An ultrasonic atomiser shakes slurry into mist at the end of a slender vibrating rod. This part is that rod's replaceable last piece. Distances run down from its joint with the horn above.

- Horn end: 6 mm across, with a threaded hole M4 × 0.5, 6 mm deep, and a 2 mm bore beyond.
- Drive: 55 to 65 kHz along the axis. The joint should carry little of the vibrating force, and the tip should move more than the joint.
- A 1.6 mm feed tube runs down the axis and ends flush with the tip. Gas flows round it and must leave as a thin ring.
- Surroundings, not to be touched: a 7.2 mm bore down to 19 mm, then a 5 mm hole from 31.5 to 33.6 mm.
- The tip must stand 2 to 5 mm beyond the surrounding cap's face, which is at 35 mm.
- Slurry in water and alcohol.
- Made 120 times a year.

The joint is unloaded if the piece is half a wave long. In titanium, at about 4,800 m/s, half a wave is 37 to 44 mm over the drive's range. I choose 38.5 mm, which also puts the tip 3.5 mm beyond the cap. The exact tuning is to be tested.

Titanium grade 2 has low losses at this frequency and resists the slurry. The piece is turned and drilled from both ends of a bar.

It starts at the horn's 6 mm and narrows between 16 and 18 mm to 4.2 mm. The section falls from 25.1 to 11.6 mm², which raises the tip's motion, and the thin part clears the 5 mm hole by 0.4 mm all round.

The bore is 2 mm, then 1.7 mm over the last 19.5 mm, leaving a gas ring of 0.05 mm round the tube.

A 5 mm long stud fits the horn. Its relief leaves only 5.4 mm² of metal, another reason to keep force off the joint. The outside stays round, and a collet on the thick part tightens it.

The part in CadQuery (millimetres):

```python
"""Probe."""

import cadquery as cq

HORN_LOW, HORN_BORE, PROBE_STUD, PROBE_THREAD = -75, 2, 5, (4, 0.5)
PROBE_R, PROBE_STEP, PROBE_TIP_R, PROBE_TIP_BORE = 3, 16, 2.1, (1.7, 19.5)
PROBE_LOW = -113.5


def from_profile(profile):
    outside, inside = profile
    return cq.Workplane("XZ").polyline(outside + inside[::-1]).close().revolve(360, (0, 0, 0), (0, 1, 0))


def probe_profile():
    """The feed tube ends flush with its face, and gas purges the gap round the tube. A collet on its thick part screws it tight."""
    low, r, (fine, length) = PROBE_LOW - HORN_LOW, PROBE_THREAD[0] / 2, PROBE_TIP_BORE
    stud = [(r - 0.35, PROBE_STUD), (r, PROBE_STUD - 0.35), (r, 0.9), (r - 0.35, 0.9), (r - 0.35, 0)]
    outside = [*stud, (PROBE_R, 0), (PROBE_R, -PROBE_STEP), (PROBE_TIP_R, -PROBE_STEP - 2), (PROBE_TIP_R, low)]
    return outside, [(HORN_BORE / 2, PROBE_STUD), (HORN_BORE / 2, low + length), (fine / 2, low + length - 0.1), (fine / 2, low)]


result = from_profile(probe_profile())
```
